At the rear of a welding robot's arm, a servo motor drives a ball screw through a coupling. This part joins the motor to the screw's bearing housing and closes the end of the arm.

All positions are from the screw's axis:

- Motor: 60 mm square, 50 mm pilot, four M5 screws on a 70 mm circle at 45 degrees, flange 8 mm thick, mass 1.4 kg, peak torque 3.8 N m.
- Bearing housing: M5 threads at ±41 mm across and ±12 mm up.
- The coupling, 40 mm in diameter, is already on the motor's shaft when the motor goes in. It ends 8 mm past the housing's rear face.
- The space to close at the arm's end is 130 mm wide, walls included. It reaches 33 mm below the axis and 37 mm above it.
- Dust and spatter around.
- 60 a year.

Alignment matters more than strength: the peak torque puts only 3.8 / 0.035 / 4 = 27 N on each motor screw. The plate is 6061, 130 x 70 mm to cover the space behind it, and 12 mm thick.

The 50 mm pilot goes right through. The 40 mm coupling passes it during assembly and keeps turning inside it afterwards. A small lead-in helps the motor find its seat.

The motor's M5 threads are cut in the plate, and a 16 mm screw through the 8 mm flange finds 8 mm of thread. The housing screws sit in counterbores 6 mm deep, outside the motor's 60 mm square, so they can be reached with the motor in place.

The outline is laser-cut. Pilot and holes are then machined in one set-up, which keeps the pilot true to the plate's own screw holes. That alone does not centre the motor: the M5 housing screws have 5.5 mm holes, so the plate can sit 0.25 mm off, more than a coupling of this size should run with. Before the motor goes in, a dial gauge clamped to the ball screw's end is swept round the pilot bore, and the plate is shifted until the reading varies by no more than 0.1 mm, which is 0.05 mm off centre. Only then are the housing screws tightened.

CAD program (build123d, mm):

```python
"""Y motor plate."""

import math
from collections import namedtuple
from build123d import *

UP = (0, 0, 1)
RIGHT = (1, 0, 0)
BACK = (0, 1, 0)
SIDES = (-1, 1)
ON_BASE = (Align.CENTER, Align.CENTER, Align.MIN)
CLEAR = {3: 3.4, 4: 4.5, 5: 5.5, 6: 6.6, 8: 9, 10: 11, 12: 13.5}
COUNTERBORE = {3: 6.5, 4: 8, 5: 10, 6: 11, 8: 15, 10: 18}
LEAD_IN = 0.5
Servo = namedtuple("Servo", "frame pilot circle bolt shaft shaft_l length torque")
SERVO_Y = Servo(60, 50, 70, 5, 14, 30, 135, 1.27)
MODULE_W = 130
AXIS_H = 33
MOTOR_PLATE_T = 12
BLOCK_TOP = 67.5
MOTOR_PLATE_BOLTS = [(sy * 41, sz * 12) for sy in SIDES for sz in SIDES]
COVER_T = 2.5


def facing(at, way, x_dir=None):
    """The place at a point whose z axis points that way."""
    return Location(Plane(origin=at, x_dir=x_dir or (BACK if abs(way[0]) > 0.9 else RIGHT), z_dir=way))


def on_circle(diameter, angles=(45, 135, 225, 315)):
    return [(diameter / 2 * math.cos(math.radians(a)), diameter / 2 * math.sin(math.radians(a))) for a in angles]


def at_height(points, z, about=(0, 0)):
    return [(about[0] + x, about[1] + y, z) for x, y in points]


def across(width):
    return -width / 2, width / 2


def block(xs, ys, zs, mode=Mode.ADD):
    with Locations((min(xs), min(ys), min(zs))):
        Box(abs(xs[1] - xs[0]), abs(ys[1] - ys[0]), abs(zs[1] - zs[0]), align=Align.MIN, mode=mode)


def boss(points, way, diameter, length, mode=Mode.ADD):
    with Locations(*[facing(point, way) for point in points]):
        Cylinder(diameter / 2, length, align=ON_BASE, mode=mode)


def drill(points, face, diameter, depth):
    """Holes in the face that looks that way."""
    boss(points, tuple(-v for v in face), diameter, depth, Mode.SUBTRACT)


def counterbore(points, face, size, sink, depth):
    drill(points, face, CLEAR[size], depth)
    drill(points, face, COUNTERBORE[size], sink)


def seat(point, face, diameter, depth):
    """A bore that fits, with its lead-in."""
    drill([point], face, diameter, depth)
    with Locations(facing(point, tuple(-v for v in face))):
        Cone(diameter / 2 + LEAD_IN, diameter / 2, LEAD_IN, align=ON_BASE, mode=Mode.SUBTRACT)


servo = SERVO_Y
heights = (-AXIS_H, BLOCK_TOP + COVER_T - AXIS_H)

with BuildPart() as plate:
    block(across(MODULE_W), heights, (0, MOTOR_PLATE_T))
    seat((0, 0, MOTOR_PLATE_T), UP, servo.pilot, MOTOR_PLATE_T)
    drill(at_height(on_circle(servo.circle), MOTOR_PLATE_T), UP, servo.bolt, MOTOR_PLATE_T)
    counterbore(at_height(MOTOR_PLATE_BOLTS, MOTOR_PLATE_T), UP, 5, 6, MOTOR_PLATE_T)

result = plate.part
```
